- Job: one of four upright ribs on a pallet truck's chassis. They carry the pivots of the lifting linkage, two ribs to each fork.
- Datum: the bulkhead's rear face and the base plate's top. Sizes are given as distance behind, height above.
- Bulkhead: 10 mm thick, with two upright slots 40.2 x 12.2 for this rib, centred at heights 164 and 424.
- Lever pin, 25 mm: at 36, 124. Link pin, 25 mm: at 36, 504. Each runs through two ribs whose inner faces are 128 mm apart.
- The lift cylinder's foot pin, with a 30 mm head, is fitted from the side through the rib at 46, 39.
- A cross sill, 65 high, has its front face at 76 and joins the inner ribs.
- Load: up to 7 kN upward at the lever pin, with the pallet's load off centre; allow 2 kN lengthways at the link pin.
- In line with the rib, the moving fork frame comes no nearer than 149. Behind the inner ribs passes the lever's cross shaft, which comes no nearer than 101.
- Indoors; 1200 a year.

The rib ties two pivots 380 mm apart to the bulkhead and the base plate, so a flat plate standing on edge does the job. I laser-cut it from 12 mm S355, which fits the slots. At the lever pin 7000/(25 × 12) gives only 23 MPa of bearing pressure.

Two tabs, 40 long and 8 deep, drop into the slots and set its height while it is welded. They end 2 mm short of the bulkhead's far face. The rear edge stands at 76, so that the sill can butt against it.

Both 25 mm pin holes are reamed in line with the neighbouring rib after welding, because the heat would otherwise leave them out of line. The laser cuts them to 23 mm, as the program draws them, and they are then bored out and reamed to 25: cut at 25, they would leave the reamer no metal. The 36 mm hole near the foot lets the cylinder's pin and its reamer pass, and leaves 12 mm of metal to the rear edge. The plate ends 32 mm above the upper pin, with its free corner rounded to 30.

The part in CadQuery (millimetres):

```python
"""Pivot rib, drawn lying flat: x runs rearward, y upward.

The bulkhead's rear face is at x = 576, the base plate's top at y = 36.
"""

import cadquery as cq

BASE_Z, BASE_T = 24, 12
FLOOR = BASE_Z + BASE_T
BULKHEAD_Y = 576
LIFT = 120
HEEL_PIN = (782, 100)
LEVER_PIN = (HEEL_PIN[0] - 170, HEEL_PIN[1] + LIFT / 2)
LINK_RISE = 380
PIN_D = 25
PIN_CUT = PIN_D - 2  # as the laser cuts it: 1 mm all round is left to bore and ream after welding
PIN_WAY = 36
TAB_Z = (200, 460)
TAB_L = 40
TAB_DEEP = 8
RIB_T = 12
RAM_Y = 622
RAM_FOOT_Z = 75
SILL_Y = RAM_Y + 30


def tabs(edge, way):
    """The corners of a rib's two tabs, upward along its edge."""
    return [(edge + out * way * TAB_DEEP, z + up * TAB_L / 2) for z in TAB_Z for out, up in ((0, -1), (1, -1), (1, 1), (0, 1))]


def raised(pin):
    """The upper link's pin above a pin of the lever."""
    return (pin[0], pin[1] + LINK_RISE)


top = raised(LEVER_PIN)[1] + 32
rib = (
    cq.Workplane("XY")
    .polyline([(BULKHEAD_Y, FLOOR), (SILL_Y, FLOOR), (SILL_Y, top), (BULKHEAD_Y, top), *tabs(BULKHEAD_Y, -1)[::-1]])
    .close()
    .extrude(RIB_T)
    .edges("|Z").edges(">X").edges(">Y")
    .fillet(30)
    .copyWorkplane(cq.Workplane("XY", origin=(0, 0, RIB_T)))
    .pushPoints([LEVER_PIN, raised(LEVER_PIN)])
    .hole(PIN_CUT)
    .copyWorkplane(cq.Workplane("XY", origin=(0, 0, RIB_T)))
    .pushPoints([(RAM_Y, RAM_FOOT_Z)])
    .hole(PIN_WAY)  # lets the reamer and the pin through to the ram's feet
)

result = rib
```
